- Carries a fan motor's armature and, in front, its fan wheel. Heights are from the motor's rear face.
- Ball bearings, bore 8 and width 7, at 3.6 to 10.6 and 92.6 to 99.6. Both press on; the front one goes over the wheel's end. They need shoulders on their inner sides and carry 60 N of preload.
- Commutator, bore 10, at 14 to 30. Core, bore 9.94, at 43 to 75. Both are pressed on and must not slip.
- The motor's front face is at 101.6.
- Wheel hub: D-shaped bore, 7.88 round with its flat 3.14 from the axis, gripping from 115.5 to 139.4. The hub must stop at that depth. A spring clip sits just above it.
- The rear end must stay inside the motor.
- 0.45 N m at about 3,000 rpm, several times that at a start.
- 100,000 a year.

The neighbours set most diameters, so the work is in the steps between them. C45 bar is turned, knurled where core and commutator sit, milled and then ground.

The middle is 10 mm, which leaves 1 mm shoulders for both bearings. The journals are 8 mm, ground to +0.007/0. Reliefs 1.2 mm wide at the shoulders let the grinding wheel run out and the rings seat square. The nose is 7.95 mm, so the front bearing slides over it before it reaches its journal, and the hub grips it 0.07 mm tight.

A flat 0.8 mm deep drives the wheel. At 0.45 N m its edge bears 3 × 450/(2.4² × 24) = 9.8 MPa on the hub. It starts at 115.5 mm, and that step stops the hub at its depth.

The shaft runs from 1 mm inside the rear face to 142.9 mm, with a chamfered tip to start hub and clip. Journals and nose are ground last and together, so they share one axis.

The part in OpenSCAD (millimetres):

```openscad
// Shaft.

$fn = 96;

WHEEL_Z = 82;
HUB_Z = 32;
MOUTH_L = 1.5;
DRILL_POINT = 31;
MOTOR_L = 101.6;
SHEET = 2;
JOURNAL = 8;
BEARING_W = 7;
WAVE = 1.6;
REAR_BEARING_Z = SHEET + WAVE;
FRONT_BEARING_Z = MOTOR_L - SHEET - BEARING_W;
NOSE_D = 7.95;
NOSE_L = 41.3;
FLAT = 0.8;
TIP_CHAMFER = 0.7;
TIP_FACE = 5;
// DIN 332-A centre in the rear end
CENTRE_D = 3.35;
CENTRE_PILOT = 1.6;
CENTRE_DEPTH = 3;
// knurled under core and commutator
SHAFT_D = 10;
SHAFT_Z = 1;
RELIEF_D = 7.7;
RELIEF_W = 1.2;
SHOULDER_Z = REAR_BEARING_Z + BEARING_W;
TIP_Z = MOTOR_L + NOSE_L;
FLAT_X = NOSE_D / 2 - FLAT;
FLAT_Z = WHEEL_Z + HUB_Z + MOUTH_L;

// Radius and height along the shaft, from the rear end to the tip.
function shaft_profile() =
    let (j = JOURNAL / 2, b = SHAFT_D / 2, n = NOSE_D / 2, r = RELIEF_D / 2)
    [
        [j - 0.5, SHAFT_Z],
        [j, SHAFT_Z + 0.5],
        // grinding relief
        [j, SHOULDER_Z - RELIEF_W],
        [r, SHOULDER_Z - RELIEF_W],
        [r, SHOULDER_Z],
        [b - 0.3, SHOULDER_Z],
        [b, SHOULDER_Z + 0.3],
        [b, FRONT_BEARING_Z - 0.3],
        [b - 0.3, FRONT_BEARING_Z],
        // grinding relief
        [r, FRONT_BEARING_Z],
        [r, FRONT_BEARING_Z + RELIEF_W],
        [j, FRONT_BEARING_Z + RELIEF_W],
        [j, MOTOR_L - 1],
        [n, MOTOR_L],
        [n, TIP_Z - TIP_CHAMFER - 0.3],
        [n - TIP_CHAMFER, TIP_Z - 0.3],
        [TIP_FACE / 2, TIP_Z]
    ];

pilot = CENTRE_PILOT / 2;
cone = (CENTRE_D - CENTRE_PILOT) / 2 / tan(30);

module shaft() {
    difference() {
        rotate_extrude()
            polygon(concat(
                [
                    [0, SHAFT_Z + CENTRE_DEPTH + pilot * tan(DRILL_POINT)],
                    [pilot, SHAFT_Z + CENTRE_DEPTH],
                    [pilot, SHAFT_Z + cone],
                    [CENTRE_D / 2, SHAFT_Z]
                ],
                shaft_profile(),
                [[0, TIP_Z]]
            ));
        translate([FLAT_X, -NOSE_D / 2, FLAT_Z])
            cube([NOSE_D, NOSE_D, NOSE_L]);
    }
}

shaft();
```
